A vacuum pump's inlet and outlet each end in one of these, above its sheet deck; that makes 600 a year. Heights are from the rim of the socket it screws into.

- Socket: M28 × 1.5, 15 mm deep, with a recess 33.2 wide and 1.5 deep at the rim for a 28 × 2 O-ring. It is of 304 at the outlet and of aluminium at the inlet.
- Top: ISO 2861 DN 25 KF, face at 33 mm, with room for a hinged clamp below it.
- A rubber grommet in the deck closes round it up to 12 mm, with a bore of about 34 mm.
- At the outlet, a star-shaped ball stop, 22.9 across and 1.5 thick, is fixed in the lower end.
- The outlet is unscrewed from above at service, with the deck on.

Someone may haul the pump by the face with 200 N. It carries air, nitrogen, argon and water vapour.

Damp gas and a sealing face that is clamped again and again point to 304. In the outlet's socket 304 then turns on 304, which galls, so the thread is smeared with PFPE grease each time it is screwed in. The piece is round but for its two spanner flats, so it is turned from bar and the flats are milled; the centring recess follows in a second chucking, and passivation comes last.

From the top, the standard fixes a 40 mm rim with a 15° back and a recess of 26.2 × 2.5 mm. Below it the neck narrows to 27 mm, so that the clamp's jaws can close. A 36 mm collar up to 17 mm fills the grommet and covers the O-ring. Its flats, 34 mm across, are reached over the 5 mm that stand above the rubber, so the deck stays on.

The 12 mm shank carries the thread and, at its top, a plain land that backs the O-ring from inside. The bore is 21 mm. At the thread's relief, 25.6 mm across, 200 N gives about 8 MPa. The lower end has a 23 mm seat for the ball stop; the inlet's piece has it too, so there is only one part to make.

The model, in OpenSCAD:

```openscad
// Port flange.

$fn = 96;

eps = 0.01;
RING_LAND = 1.3;
PORT_Z = 315;
PORT_SEAT_Z = 282;
KF_D = 40;
KF_RECESS = 26.2;
KF_RECESS_H = 2.5;
KF_RIM = 3;
KF_TAPER = 15;
KF_NECK = 27;
PORT_D = 36;
PORT_BORE = 21;
PORT_THREAD = 28;
PORT_PITCH = 1.5;
PORT_SHANK = 12;
PORT_COLLAR = 17;
PORT_CONE = 4.5;
PORT_FLATS = [34, 3, 19];  // spanner flats: across, from, to; 5 of them stand over the grommet
STOP_D = 23;
STOP_T = 1.5;

high = PORT_Z - PORT_SEAT_Z;
r = PORT_BORE / 2;

module spanner_flats(across, z0, z1) {
    for (s = [1, -1])
        translate([0, s * (across / 2 + 5), (z0 + z1) / 2])
            cube([2 * across, 10, z1 - z0], center = true);
}

// The profile of a turned thread below z = 0, from its tip to the shoulder: chamfer, crest, relief, and a land inside an O-ring
function stud(d, pitch, long, land) =
    let (r = d / 2, root = r - 0.8 * pitch, relief = land + 2 * pitch)
    [
        [root, -long], [r, r - root - long],
        [r, -relief], [root, -relief],
        [root, -land], [r, -land], [r, 0]
    ];

// The profile of an M28 x 1.5 shank, from the bore to the shoulder's rim
function port_shank() = concat(
    [[PORT_BORE / 2, -PORT_SHANK]],
    stud(PORT_THREAD, PORT_PITCH, PORT_SHANK, RING_LAND),
    [[PORT_D / 2 - 0.3, 0], [PORT_D / 2, 0.3]]
);

// The profile of an ISO 2861 DN 25 KF flange, from its neck to the floor of its centring recess.
function kf_rim(face, neck) =
    let (rise = (KF_D - neck) / 2 * tan(KF_TAPER))
    [
        [neck / 2, face - KF_RIM - rise], [KF_D / 2, face - KF_RIM],
        [KF_D / 2, face], [KF_RECESS / 2, face],
        [KF_RECESS / 2, face - KF_RECESS_H]
    ];

module port() {
    difference() {
        rotate_extrude()
            polygon(concat(
                port_shank(),
                [[PORT_D / 2, PORT_COLLAR], [KF_NECK / 2, PORT_COLLAR + PORT_CONE]],
                kf_rim(high, KF_NECK),
                [[r, high - KF_RECESS_H]]
            ));
        spanner_flats(PORT_FLATS[0], PORT_FLATS[1], PORT_FLATS[2]);
        // seat of the ball stop
        translate([0, 0, -PORT_SHANK - eps])
            cylinder(d = STOP_D, h = STOP_T + eps);
    }
}

port();
```
